- Joins the shaft of an outer-rotor motor to its magnet ring, and gives the propeller its seat. All heights start at the motor's mounting face.
- Shaft: 6.03 across from 24 to 30 mm, with a shoulder at 24.
- Steel ring: 34 bore, 37 outside, top edge at 26 mm, to be bonded here.
- Fourteen magnets line the ring at even spacing. Each spans 19°, and their tops must stop at 23 mm.
- The fixed windings reach 25.5 mm high and lie between about 9 and 14.5 mm from the axis. The stator's steel, 31 across, and the bearing tube end at 23.
- The propeller stands at 30.5 mm and is clamped with 2 kN.
- Torque to 0.9 N m at up to 14,500 rpm.
- The windings need cooling air.
- 200,000 a year, for dry outdoor use.

Everything here must run true to the shaft, so the cap is turned from 7075-T6 bar, then milled. Its 6 mm bore presses onto the shaft. The hub, 13 across, takes the propeller's clamping force straight to the shaft's shoulder.

A spigot of 33.96 enters the ring and leaves 0.02 all round for glue. Its lower edge is cut into fourteen notches of 19.3°. Their floors lie at 23 mm and stop the magnets, and the fingers left between them set the spacing. So the magnets need no separate spacer.

The web's underside is at 26.5, 1 mm over the windings. Twelve windows let air through and leave spokes about 1.5 wide and at least 2.5 high. At 0.9 N m each carries 4.7 N at 16 mm radius. Over a 7.5 mm length that makes at most 35 MPa, against a yield near 500.

CAD program (build123d, mm):

```python
"""Bell cap."""

import math
from build123d import *

BEARING_BORE = 6
STATOR_H = 15
STATOR_Z = 8
STATOR_TOP = STATOR_Z + STATOR_H
POLES = 14
MAGNET_ARC = 19
GLUE = 0.02
BELL_D = 37
RING_TOP = 26
RIM_TOP = 29
CAP_TOP = 30.5
BELL_BORE = 34  # the ring's wall carries the flux from magnet to magnet
CAP_HUB_D, CAP_WEB_Z, SPIGOT_D, SPIGOT_BORE = 13, 26.5, BELL_BORE - 2 * GLUE, 32.3
VENTS, VENT_FROM, VENT_TO, SPOKE_W, VENT_R = 12, 8.5, 16, 1.6, 1.1
COLLAR_H = 1
CAP_Z = STATOR_TOP + COLLAR_H
FINGER_Z, NOTCH_ARC = STATOR_TOP - 1.5, MAGNET_ARC + 0.3  # fingers on the cap's spigot space the magnets
CHAMFER = 0.3


def polar(r, degrees):
    return r * math.cos(math.radians(degrees)), r * math.sin(math.radians(degrees))


def flip_y(corners):
    return [(x, -y, r) for x, y, r in reversed(corners)]


def rounded(corners):
    """A polygon through (x, y, corner radius)."""
    with BuildSketch() as shape:
        Polygon(*[c[:2] for c in corners], align=None)
        for x, y, r in corners:
            if r:
                fillet(shape.vertices().sort_by_distance((x, y, 0))[0], r)
    return shape.sketch


def turned(profile):
    """The half section (radius, z) of a round piece."""
    with BuildSketch(Plane.XZ) as half:
        Polygon(*profile, align=None)
    return half.sketch


def cap_profile():
    bore, spigot, hub, r, c = BEARING_BORE / 2, SPIGOT_D / 2, CAP_HUB_D / 2, BELL_D / 2, CHAMFER
    return [(bore + c, CAP_Z), (hub, CAP_Z), (hub, CAP_WEB_Z), (SPIGOT_BORE / 2, CAP_WEB_Z), (SPIGOT_BORE / 2, FINGER_Z), (spigot - c, FINGER_Z), (spigot, FINGER_Z + c),
            (spigot, RING_TOP), (r, RING_TOP), (r, RIM_TOP - 0.6), (r - 0.6, RIM_TOP), (VENT_TO + 0.5, RIM_TOP), (hub, CAP_TOP), (bore, CAP_TOP), (bore, CAP_Z + c)]


def vent_outline():
    width = lambda r: r * math.tan(math.pi / VENTS) - SPOKE_W / 2
    side = [(VENT_FROM, -width(VENT_FROM), VENT_R), (VENT_TO, -width(VENT_TO), VENT_R)]
    return rounded(side + flip_y(side))


def notch_corners():
    inside, outside, half = SPIGOT_BORE / 2 - 3, BELL_D / 2 + 1, NOTCH_ARC / 2
    return [polar(inside, -half), polar(outside, -half), polar(outside, half), polar(inside, half)]


with BuildPart() as cap:
    revolve(turned(cap_profile()))
    for k in range(VENTS):
        extrude(Rot(0, 0, 360 * k / VENTS) * vent_outline(), CAP_TOP, mode=Mode.SUBTRACT)
    with BuildSketch():  # a notch for each magnet, whose floor sets its height
        with PolarLocations(0, POLES):
            Polygon(*notch_corners(), align=None)
    extrude(amount=STATOR_TOP, mode=Mode.SUBTRACT)

result = cap.part
```
